- Two posts hold a tubular bar in front of an oven door.
- Measured from the door's flat front: the bar's centre is 28 mm out. The bar is 12 mm in diameter and runs parallel to the door.
- A 3.5 mm screw passes from inside the door, through a 4 mm hole, along the post's axis and into the bar's wall. It must pass freely.
- The posts stand 246 mm apart and the bar is 311 mm long.
- Load: 60 N anywhere on the bar, in any direction. At the bar's end that puts 68 N on the nearer post.
- The door's front may reach about 100 °C, and the bar has to stay fit to hold.
- Wet and greasy hands.
- Annual quantity: 200,000.

Because the bar is held by hand and the door is hot, the post should conduct badly. That points to plastic, and PBT-GF30 keeps about half its stiffness at 100 °C, enough for so short a post. The screw takes any pull away from the door, so the post works in compression and bending.

It is a cone, 12.5 mm wide at the door and about 8 mm at the bar. Bending is greatest at the door: 68 N x 28 mm on a ring of 12.5 mm outside and 5.6 mm inside gives about 10 MPa.

The outer end is a 12 mm saddle that fits the bar, stops it from rolling and spreads the screw's clamping force on the thin tube. At its deepest it is 22 mm from the door, which is also the room for fingers.

The cored hole tapers from 5.6 mm to about 4 mm, so the screw passes freely and is centred near the bar. Outside taper, hole and saddle all draw along one axis, so a two-plate mould with one core pin is enough.

The model, in FreeCAD:

```python
"""Handle post."""

from math import radians, tan

import FreeCAD as App
import Part
from FreeCAD import Vector

BAR_D = 12
POST_H = 28
POST_D = 12.5
BASE_H = 1.5
BORE_D = 5.6

top = BASE_H + POST_H - 6.3
top_r = POST_D / 2 - (top - BASE_H) * tan(radians(5.5))
bore_top_r = BORE_D / 2 - top * tan(radians(2))

# Drafted post with a drafted bore
base = Part.makeCylinder(POST_D / 2, BASE_H)
shaft = Part.makeCone(POST_D / 2, top_r, top - BASE_H, Vector(0, 0, BASE_H))
bore = Part.makeCone(BORE_D / 2, bore_top_r, top)
post = base.fuse(shaft).cut(bore)

# Saddle for the bar
bar = Part.makeCylinder(BAR_D / 2, 20, Vector(-10, 0, POST_H), Vector(1, 0, 0))

result = post.cut(bar)
Part.show(result)
```
